- Task: hold an emergency weight and its release magnet under the tail of an underwater vehicle.
- Datum: the aft face of a cross frame, at the hull's axis.
- The frame offers two M8 threads, 12 mm deep, at 25 mm to each side and 132 mm below the axis.
- The magnet's back is centred 104 mm aft and 194 mm below the axis, and rises 6° toward the stern. It has M6 threads 25 mm to each side, and a 22 mm cable boss in the middle that points up.
- Two 10 mm guide pins for the weight stand 50 mm fore and aft of the magnet's centre.
- Magnet and weight: 14 kg, crane snatch 2.5 g.
- Another plate covers the frame down to 100 mm below the axis. Foam begins 12 mm aft of the frame; a notch in it, 220 mm wide, is open from 150 mm below the axis downward.
- Sea water. 20 a year.

One bent strip links the upright frame face to the sloping magnet. I use 8 mm 5052 sheet, 90 mm wide, cut by laser and folded once, so no weld sits at the most loaded corner. The legs meet at 84°, which takes up the 6° slope without wedges.

The load is 14 × 9.81 × 2.5 = 343 N, about 100 mm from the bend: 34 N m on a section of 90 × 8 mm, or 36 MPa. The inside radius of 12 mm, one and a half times the thickness, keeps this alloy from cracking in the fold.

The upright leg lies in the 12 mm gap between frame and foam and leaves only 4 mm behind it, so its M8 screws are countersunk. Its top edge stops 12 mm below the plate above. The lower leg runs 70 mm past the magnet's centre, which leaves 15 mm of metal behind the aft pin. A 24 mm hole passes the boss. The screw and pin holes are drilled on a jig, and paint comes last.

The model, in build123d:

```python
"""Drop shelf."""

from collections import namedtuple
from functools import cache
from math import radians, tan
from build123d import *

HALF, CORNER = 300, 150
TAIL_SEAM = 1050
TAIL_RUN = 880
TAIL_TAPER = 250
TAIL_FULL = 1.8
FRAME_T = 12
FLOOR_T = 8
LEAD_HOLE = 24
SIGNAL, POWER = 11.11, 15.88  # threads 7/16-20 UNF and 5/8-18 UNF, which this part doesn't use
DROP = (140, 200, 60)
DROP_PIN = (10, 80)
DROP_PIN_X = 50
RELEASE = (70, 40)
RELEASE_BOLT = 25
DROP_SEAT = DROP[2] + RELEASE[1]
TAIL_DROP_X = 930
TAIL_DROP_TILT = 6
SHELF_W, SHELF_AFT, SHELF_TOP, SHELF_BEND, SHELF_BOLTS = 90, -70, -112, 12, [(25, -132), (-25, -132)]
PITCH = {3: 0.5, 4: 0.7, 5: 0.8, 6: 1, 8: 1.25, 10: 1.5, 12: 1.75, SIGNAL: 1.27, POWER: 1.411}  # ISO coarse, and UNF
CLEARANCE = {3: 3.4, 4: 4.5, 5: 5.5, 6: 6.6, 8: 9, 10: 11}
Bore = namedtuple("Bore", "at along d depth kind through sink pilot", defaults=(0,))


def plain(at, along, d, depth, through=True):
    return Bore(tuple(at), tuple(along), d, depth, "plain", through, 0)


def clear(at, along, m, depth):
    return Bore(tuple(at), tuple(along), CLEARANCE[m], depth, "plain", True, 0)


def sunk(at, along, m, depth):
    """Clearance hole with the countersink of ISO 10642."""
    return Bore(tuple(at), tuple(along), CLEARANCE[m], depth, "plain", True, 2.24 * m)


def core(hole):
    """Diameter and depth of the drill that goes before a tap or reamer."""
    if hole.kind == "tapped":
        return round(round((hole.d - PITCH[hole.d]) / 0.1 + 0.01) * 0.1, 1), hole.pilot or hole.depth + 2 * PITCH[hole.d]
    return (round(hole.d - 0.2, 1), hole.depth + 1) if hole.kind == "reamed" else (hole.d, hole.depth)


def drill(holes):
    """Cuts the holes in the part that is being built; blind ones end in the drill's point."""
    for hole in holes:
        r, (d, deep) = hole.d / 2, core(hole)
        mouth = [(hole.sink / 2 + 1, 1), (r, r - hole.sink / 2)] if hole.sink else [(r, 1)]
        end = [(r, -hole.depth - 1), (0, -hole.depth - 1)] if hole.through else [(r, -hole.depth), (d / 2, -hole.depth), (d / 2, -deep), (0, -deep - 0.3 * d)]
        cutter = Solid.revolve(half_section([(0, 1), *mouth, *dict.fromkeys(end)]).face(), 360, Axis.Z)
        add(seat(hole) * cutter.rotate(Axis.Z, 35), mode=Mode.SUBTRACT)


def seat(hole, lift=0):
    """Where a screw stands in this hole."""
    out = -Vector(hole.along)
    return Location(Plane(Vector(hole.at) + out * lift, z_dir=out))


def broken(points):
    """A profile of (r, z) corners; a third number chamfers that corner."""
    out = []
    for before, p, after in zip([points[-1], *points], points, [*points[1:], points[0]]):
        here = Vector(*p[:2])
        out += [tuple(here + (Vector(*q[:2]) - here).normalized() * p[2])[:2] for q in (before, after)] if len(p) > 2 else [p]
    return out


def outline(points, plane=Plane.XY):
    with BuildSketch(plane) as shape:
        with BuildLine():
            Polyline(*points, close=True)
        make_face()
    return shape.sketch


def half_section(points):
    return outline(broken(points), Plane.XZ)


def strip(corners, radius, thickness, plane):
    """Section of bent sheet, from the corners of its middle line."""
    with BuildSketch(plane) as section:
        with BuildLine():
            FilletPolyline(*corners, radius=radius + thickness / 2)
        trace(line_width=thickness)
    return section.sketch


def tail_shape(x):
    """x counts forward from the tail seam, and is negative."""
    u = max(-x, 0) / TAIL_RUN
    half = HALF - TAIL_TAPER * u**TAIL_FULL
    return half, half, half - half * (1 - CORNER / HALF) * (1 - u**1.5)


def release_seat_holes(x):
    """For a release magnet's screws, and for its weight's pins."""
    screws = [clear((x, s * RELEASE_BOLT, FLOOR_T), (0, 0, -1), 6, FLOOR_T) for s in (1, -1)]
    return screws + [plain((x + s * DROP_PIN_X, 0, FLOOR_T), (0, 0, -1), DROP_PIN[0], FLOOR_T) for s in (1, -1)]


TAIL_DROP = Pos(TAIL_DROP_X, 0, -round(tail_shape(TAIL_DROP_X - TAIL_SEAM)[1])) * Rot(0, TAIL_DROP_TILT, 0)


def on_shelf(x, y, z):
    """A point of the hull in the axes of the drop shelf, whose origin is the back of its magnet."""
    return ((TAIL_DROP * Pos(0, 0, DROP_SEAT)).inverse() * Pos(x, y, z)).position


def shelf_line():
    top, t = on_shelf(TAIL_SEAM - (FRAME_T + FLOOR_T) / 2, 0, SHELF_TOP), FLOOR_T / 2
    return [(SHELF_AFT, t), (top.X + (top.Z - t) * tan(radians(TAIL_DROP_TILT)), t), (top.X, top.Z)]


def shelf_holes():
    face, forward = TAIL_SEAM - FRAME_T / 2 - FLOOR_T, on_shelf(1, 0, 0) - on_shelf(0, 0, 0)
    return release_seat_holes(0) + [sunk(on_shelf(face, y, z), forward, 8, FLOOR_T) for y, z in SHELF_BOLTS]


@cache
def make_drop_shelf():
    """Carries the tail's drop weight from the first frame."""
    with BuildPart() as shelf:
        extrude(strip(shelf_line(), SHELF_BEND, FLOOR_T, Plane.XZ), SHELF_W / 2, both=True)
        Hole(LEAD_HOLE / 2)
        drill(shelf_holes())
    return shelf.part


result = make_drop_shelf()
```
